Wanted: a trim post for the front corners of a stacked cabinet, 2,000 a year, one design for left and right.

Measure from the cabinet's outer side face (x = 0, inward positive) and its front plane (y = 0, rearward positive). The post lies against a flat steel lining at x = 9.5, which starts at y = 8. Behind it the painted side wall steps out to x = 0 at y = 50, and the two should look flush. Lining and wall are one bent sheet, with an inside radius of 1.5 mm in the corner behind the post. Posts stand above each other at a pitch of 155 mm with a thin, even joint.

Two M3 screws come through the 1.5 mm lining at y = 43, 50 mm above and below the post's middle, and reach 4.5 mm into the post. Nothing may show outside.

It carries no load, but people and trolleys brush past, so the corner must be broken: the full side face should begin by y = 20. It is the most visible edge of the machine.

The section is the same all the way up and 2,000 are needed a year, which pays for an extrusion die. The post is 6063-T6, sawn to 153.8 mm for a 1.2 mm joint, drilled and tapped in a jig, and anodised.

It fills the 9.5 mm step and ends at y = 49.8, 0.2 mm before the wall. The front corner is cut away over 8 x 10 mm and rounded with a 12 mm radius where it meets the side face.

A 22 x 7 mm hollow in the back leaves a 2.5 mm wall and saves about 40% of the metal. It stops at y = 38, so the screws find the full 9.5 mm.

The holes are tapped 6 mm and drilled 7.5 mm deep. The drill's point then stays 1.25 mm under the visible face, which makes drill depth the thing to watch. With the holes equally far from the middle, a post turned over fits the other side.

CAD program (build123d, mm):

```python
"""Corner post. The right one; turned over, it is the left one.
Origin: its outer face, at the cabinet's front plane and half the post's height. Inward is -x here."""

from build123d import *

TIER_H = 155
POST_Y, PANEL_Y, POST_W, POST_CHAMFER, POST_WALL = 5, 50, 9.5, 8, 2.5
SEAM = 1.2  # between posts that stand above each other
POST_SCREW_Y, POST_SCREW_PITCH = 43, 100
POST_THREAD = (6, 7.5)  # tapped and drilled depth
NOSE_CHAMFER = 15
ABOVE = (Align.CENTER, Align.CENTER, Align.MIN)

hollow = (NOSE_CHAMFER + 1, POST_SCREW_Y - 5)
with BuildPart() as post:
    with BuildSketch() as section:
        Polygon((-POST_W, POST_Y), (-POST_CHAMFER, POST_Y), (0, NOSE_CHAMFER), (0, PANEL_Y - 0.2),
                (-POST_W, PANEL_Y - 0.2), align=None)
        fillet(section.vertices().sort_by_distance((0, NOSE_CHAMFER))[0], 12)
        fillet(section.vertices().sort_by_distance((-POST_W, PANEL_Y))[0], 2)
        fillet(section.vertices().group_by(Axis.Y)[0], 0.6)
        with Locations((-POST_W, sum(hollow) / 2)):
            RectangleRounded(2 * (POST_W - POST_WALL), hollow[1] - hollow[0], 3, mode=Mode.SUBTRACT)
    extrude(amount=(TIER_H - SEAM) / 2, both=True)
    with Locations(Plane.YZ.offset(-POST_W) * Pos(POST_SCREW_Y, 0)), GridLocations(0, POST_SCREW_PITCH, 1, 2):
        Cylinder(3 / 2, POST_THREAD[0], align=ABOVE, mode=Mode.SUBTRACT)  # M3
        Cylinder(2.5 / 2, POST_THREAD[1], align=ABOVE, mode=Mode.SUBTRACT)

result = post.part
```
